This frame turns on a robot's base about vertical axis 1 and carries the shoulder, axis 2. Datum: floor on axis 1, x forward, z up, mm.
- Reducer 1 below: case Ø250, seat z 163, pilot 210 × 15 upward, twelve M10 on 232. Its Ø144 wheel runs in oil up to z 209; a Ø45 sleeve passes through, sealed by a 58 mm ring.
- Motor 1: shaft at x −90, face z 244, pilot 110, four M8 on 145; Ø44 pinion.
- Reducer 2: axis along y at x 150, z 445; case Ø221, seat y 16, pilot 186 × 20 towards +y, twelve M10 on 204. Motor 2 on the same axis, face y 75, same pattern as motor 1.
- The lower arm turns beyond y −38, all but its rubber damper: Ø36, 55 behind and 140 above axis 2 when the arm is upright, and reaching y −15 with its pin. The frame's column is the end stop of axis 2: the damper must meet it 2° past each end of travel, which is 95° back and 155° forward from upright, and touch nothing before.
- A Ø20 stop pin in the base, 181 from axis 1, reaches z 182 when upright; the frame must push it.
- Cable guard: face y 66, two M6 at x 58 and 82, z 286. Harness stay: face y −30, two M8 at x 58 and 94, z 290.
- Peaks: 2,450 Nm on axis 1, 3,060 on axis 2.
- 300 a year.

Two reducer seats at right angles must keep their places under 3,060 Nm, and one of them opens into an oil chamber. A ductile iron casting holds both in one piece; a core forms the chamber.

The mould parts at y = 0, with 1.6° of draft either way. A rim of Ø304 sits on reducer 1. A barrel of Ø256 leaves about 15 mm of wall round the 226 mm recess of reducer 2. The column between them is hollow and open to the rear, with side walls of 14 and 18 mm. This saves iron, but costs nearly half of the column's stiffness against the torque of axis 2. What is left is ample for the drive: 3,060 Nm × 98 mm / 18 × 10⁶ mm⁴ is about 17 MPa, little for ductile iron, and over the 70 mm or so that are hollow the column leans by 3,060 Nm × 70 mm / (170,000 MPa × 18 × 10⁶ mm⁴), or 0.07 mm per metre of arm.

The damper's blow is harder. An estimated 120 kg m² of arm and load at 175°/s bring about 560 J. If the rubber gives 5 mm, and its push passes 70 mm from axis 2, that is 7,800 Nm on average and twice as much at the peak: about 85 MPa in the column, where ductile iron yields at about 250. Rubber that gives less hits harder, so the stop must still be tested at full speed and load.

The chamber is bored to 152, and a pocket of Ø50 lets the pinion out with its motor. A lug of 25 × 36, at z 168 to 204, reaches 194 mm from axis 1 and pushes the stop pin.

Seats and motor faces are machined, from four sides in all.

CAD program (CadQuery, mm):

```python
"""Turning frame."""

import math
import cadquery as cq

PITCH = {6: 1, 8: 1.25, 10: 1.5}
PLUG, PLUG_PITCH, PLUG_THREAD, PLUG_SPOT = 10, 1, 9, 18

SHOULDER_X = 150
SHOULDER_Z = 445
DRAFT = math.tan(math.radians(1.6))
LEAD_IN = 0.8
PILOT_DEPTH = 4
SEAL_WIDTH = 7
MARK = 3
MARK_DEPTH = 1
MOTOR_PILOT, MOTOR_PCD = 110, 145
FRAME_BOTTOM = 163
DRIVE_2_Y = 16
MOTOR_1_X, MOTOR_1_SEAT, MOTOR_2_SEAT = -90, FRAME_BOTTOM + 81, DRIVE_2_Y + 59
PAD_END, PAD_HALF = -21, 68
RIM, RIM_TOP, DECK_TOP, BARREL, BARREL_END = 152, 222, 240, 128, -30
GUARD_Y = 66
STAY_Y = -30
STAY_X = 76
STAY_WIDTH = 64


def oblong(width, height, r, x=0, z=0):
    """The corner circles of a rounded rectangle."""
    return tuple((x + i * (width / 2 - r), z + j * (height / 2 - r), r) for i, j in ((1, -1), (1, 1), (-1, 1), (-1, -1)))


STOP_LUG = oblong(25, 36, 4, 0, 186)
STOP_LUG_ENDS = (130, 194)
COLUMN = ((SHOULDER_X - 4, 425, 112), (68, 226, 26), (112, 222, 26), (196, 290, 24))
COLUMN_ROOM = ((26, 268, 10), (168, 268, 10), (194, 302, 10), (26, 330, 10))
BARREL_PAD, BARREL_RIB = ((40, 430, 14), (100, 530, 20), (40, 526, 14)), oblong(16, 104, 7, 52, 478)
STAY_BOSS = oblong(STAY_WIDTH, 32, 10, STAY_X, 290)


def belt(circles, y, grow=0):
    """The outline that a belt takes round circles (x, z, r) in counter-clockwise order, at that y."""
    normals = []
    for (ax, az, ar), (bx, bz, br) in zip(circles, circles[1:] + circles[:1]):
        normals.append(math.atan2(bz - az, bx - ax) - math.acos((ar - br) / math.hypot(bx - ax, bz - az)))
    outline = cq.Workplane("XZ", origin=(0, y, 0))
    for k, (x, z, r) in enumerate(circles):
        before, after = normals[k - 1], normals[k]
        sweep_angle = (after - before) % math.tau
        start, middle, end = (
            (x + (r + grow) * math.cos(before + f * sweep_angle), z + (r + grow) * math.sin(before + f * sweep_angle))
            for f in (0, 0.5, 1)
        )
        outline = outline.lineTo(*start) if k else outline.moveTo(*start)
        outline = outline.threePointArc(middle, end)
    return outline.close().val()


def slab(circles, levels):
    """A drafted body: the outline at each (y, growth), joined by straight flanks."""
    return cq.Workplane(obj=cq.Solid.makeLoft([belt(circles, y, grow) for y, grow in levels], True))


def drafted(circles, y0, y1, edge=0):
    """A body that is widest at y0 and has draft towards y1, where its edge is rounded."""
    shape = slab(circles, [(y0, 0), (y1, -DRAFT * abs(y1 - y0))])
    return shape.faces(">Y").edges().fillet(edge) if edge else shape


def parted(circles, y0, y1, edge):
    """A body that is widest at y = 0 and has draft both ways."""
    shape = slab(circles, [(y1, -DRAFT * y1), (0, 0), (y0, DRAFT * y0)])
    return shape.faces("<Y or >Y").edges().fillet(edge)


def tap(part, holes, d, depth):
    """Blind tapped holes for screws that reach that deep below the face."""
    pitch = PITCH[d]
    thread = holes.circle(d / 2).extrude(-(depth + 2 * pitch))
    drill = holes.circle((d - pitch) / 2).extrude(-(depth + 5 * pitch))
    return part.cut(thread).cut(drill)


def oil_way(part, holes, depth):
    """A plug's thread and the oil way below it."""
    thread = holes.circle(PLUG / 2).extrude(-PLUG_THREAD)
    way = holes.circle((PLUG - PLUG_PITCH) / 2).extrude(-depth)
    return part.cut(thread).cut(way)


# The casting
rim = (
    cq.Workplane("XZ")
    .moveTo(0, 150)
    .lineTo(RIM - 30, 150)
    .radiusArc((RIM, 184), -44)
    .lineTo(RIM, RIM_TOP - 10)
    .radiusArc((RIM - 10, RIM_TOP + 2), -13)
    .lineTo(70, DECK_TOP)
    .lineTo(0, DECK_TOP)
    .close()
    .revolve(360, (0, 0, 0), (0, 1, 0))
)
barrel = (
    cq.Workplane("XY", origin=(SHOULDER_X, 0, SHOULDER_Z))
    .moveTo(0, BARREL_END)
    .lineTo(BARREL - 5, BARREL_END)
    .radiusArc((BARREL - 0.8, BARREL_END + 5), -5)
    .lineTo(BARREL, 0)
    .lineTo(BARREL - 1.5, 50)
    .radiusArc((BARREL - 8, 58), -8)
    .lineTo(117, 58)
    .lineTo(116, 71)
    .radiusArc((112, 75), -4)
    .lineTo(107, 75)
    .lineTo(104, 68)
    .lineTo(96, 68)
    .lineTo(93.9, MOTOR_2_SEAT)
    .lineTo(0, MOTOR_2_SEAT)
    .close()
    .revolve(360, (0, 0, 0), (0, 1, 0))
)
frame = (
    rim.union(parted(oblong(208, 73, 10, -54, MOTOR_1_SEAT - 31.5), -PAD_HALF, PAD_HALF, 6))
    .union(parted(COLUMN, -26, 56, 12))
    .union(barrel)
    .union(drafted(oblong(46, 24, 10, 70, 286), 30, GUARD_Y))
    .union(drafted(STAY_BOSS, -10, STAY_Y))
    .union(drafted(BARREL_PAD, 0, 50, 6))
    .union(drafted(BARREL_RIB, 20, 74, 4))
    .union(drafted(STOP_LUG, *STOP_LUG_ENDS, 1.5))
    .cut(parted(COLUMN_ROOM, -8, 42, 6))
)

# Machined bottom and motor pad
frame = frame.cut(cq.Workplane("XY", origin=(0, 0, FRAME_BOTTOM)).rect(400, 400).extrude(-63))
frame = frame.cut(cq.Workplane("XY").box(PAD_END + 200, 200, 20, centered=False).translate((-200, -100, MOTOR_1_SEAT)))

# Drive 1: pilot bore, gear chamber, seal seat and way of the cable sleeve
chamber_top = FRAME_BOTTOM + 50
seal_end = chamber_top + 2 + SEAL_WIDTH
frame = frame.cut(
    cq.Workplane("XZ")
    .polyline([
        (0, FRAME_BOTTOM), (105 + LEAD_IN, FRAME_BOTTOM), (105, FRAME_BOTTOM + LEAD_IN), (105, FRAME_BOTTOM + 16),
        (76, FRAME_BOTTOM + 16), (76, chamber_top),
        (29 + LEAD_IN, chamber_top), (29, chamber_top + LEAD_IN), (29, seal_end),
        (24, seal_end), (24, MOTOR_1_SEAT + 8), (0, MOTOR_1_SEAT + 8),
    ])
    .close()
    .revolve(360, (0, 0, 0), (0, 1, 0))
)

# Case screws of drive 1, as (y, x); four of the tapped holes go through
case_screws = [(116 * math.cos(math.radians(a)), 116 * math.sin(math.radians(a))) for a in range(15, 360, 30)]
blind = [(y, x) for y, x in case_screws if abs(x) > 40]
clamps = [(y, x) for y, x in case_screws if abs(x) < 40]
bottom = cq.Workplane("YX", origin=(0, 0, FRAME_BOTTOM))
frame = tap(frame, bottom.pushPoints(blind), 10, 15)
frame = frame.cut(bottom.pushPoints(clamps).circle(8.5 / 2).extrude(-(DECK_TOP - FRAME_BOTTOM - 6)))
frame = frame.cut(bottom.pushPoints(clamps).circle(10 / 2).extrude(-(15 + 2 * PITCH[10])))

# Pinion pocket and motor face beside the axis
pocket_end, pilot_floor = FRAME_BOTTOM + 24, MOTOR_1_SEAT - PILOT_DEPTH
frame = frame.cut(
    cq.Workplane("XZ", origin=(MOTOR_1_X, 0, 0))
    .polyline([
        (0, pocket_end), (25, pocket_end), (25, pilot_floor), (MOTOR_PILOT / 2, pilot_floor),
        (MOTOR_PILOT / 2, MOTOR_1_SEAT - LEAD_IN), (MOTOR_PILOT / 2 + LEAD_IN, MOTOR_1_SEAT), (0, MOTOR_1_SEAT),
    ])
    .close()
    .revolve(360, (0, 0, 0), (0, 1, 0))
)
frame = tap(frame, cq.Workplane("XY", origin=(MOTOR_1_X, 0, MOTOR_1_SEAT)).polarArray(MOTOR_PCD / 2, 45, 360, 4), 8, 13)

# Drive 2: recess, pilot bore, shaft hole and motor face
pilot_floor = MOTOR_2_SEAT - PILOT_DEPTH
frame = frame.cut(
    cq.Workplane("XY", origin=(SHOULDER_X, 0, SHOULDER_Z))
    .polyline([
        (0, BARREL_END), (113, BARREL_END), (113, DRIVE_2_Y),
        (93 + LEAD_IN, DRIVE_2_Y), (93, DRIVE_2_Y + LEAD_IN), (93, DRIVE_2_Y + 21),
        (25, DRIVE_2_Y + 21), (25, pilot_floor), (MOTOR_PILOT / 2, pilot_floor),
        (MOTOR_PILOT / 2, MOTOR_2_SEAT - LEAD_IN), (MOTOR_PILOT / 2 + LEAD_IN, MOTOR_2_SEAT), (0, MOTOR_2_SEAT),
    ])
    .close()
    .revolve(360, (0, 0, 0), (0, 1, 0))
)
frame = tap(frame, cq.Workplane("XZ", origin=(SHOULDER_X, DRIVE_2_Y, SHOULDER_Z)).polarArray(102, 15, 360, 12), 10, 18)
frame = tap(frame, cq.Workplane("ZX", origin=(SHOULDER_X, MOTOR_2_SEAT, SHOULDER_Z)).polarArray(MOTOR_PCD / 2, 45, 360, 4), 8, 13)

# Collared M10 x 1 oil plugs
frame = oil_way(frame, cq.Workplane("ZX", origin=(SHOULDER_X, MOTOR_2_SEAT, SHOULDER_Z)).pushPoints([(-80, 0), (80, 0)]), 39)
frame = oil_way(frame, cq.Workplane("ZX", origin=(45, 140, 200)).pushPoints([(0, 0)]), 85)
frame = frame.cut(cq.Workplane("ZX", origin=(45, 140, 200)).circle(PLUG_SPOT / 2).extrude(20))

# Screws of the guard and the stay
frame = tap(frame, cq.Workplane("ZX", origin=(70, GUARD_Y, 286)).pushPoints([(0, -12), (0, 12)]), 6, 10)
frame = tap(frame, cq.Workplane("XZ", origin=(STAY_X, STAY_Y, 290)).pushPoints([(-18, 0), (18, 0)]), 8, 14)

# for an eye that lifts the bare frame while the arm is built; the whole arm hangs on the elbow's
frame = tap(frame, cq.Workplane("ZY", origin=(26, 26, 520)).pushPoints([(0, 0)]), 8, 14)

# The witness marks
mark = (
    cq.Workplane("XZ")
    .polyline([(0, -MARK_DEPTH - 0.3 * MARK), (MARK / 2, -MARK_DEPTH), (MARK / 2, 1), (0, 1)])
    .close()
    .revolve(360, (0, 0, 0), (0, 1, 0))
)
frame = frame.cut(mark.rotate((0, 0, 0), (1, 0, 0), 90).translate((0, -RIM, 188)))
frame = frame.cut(mark.rotate((0, 0, 0), (0, 1, 0), 90).translate((SHOULDER_X + BARREL - 0.5, -18, SHOULDER_Z)))

result = frame
```
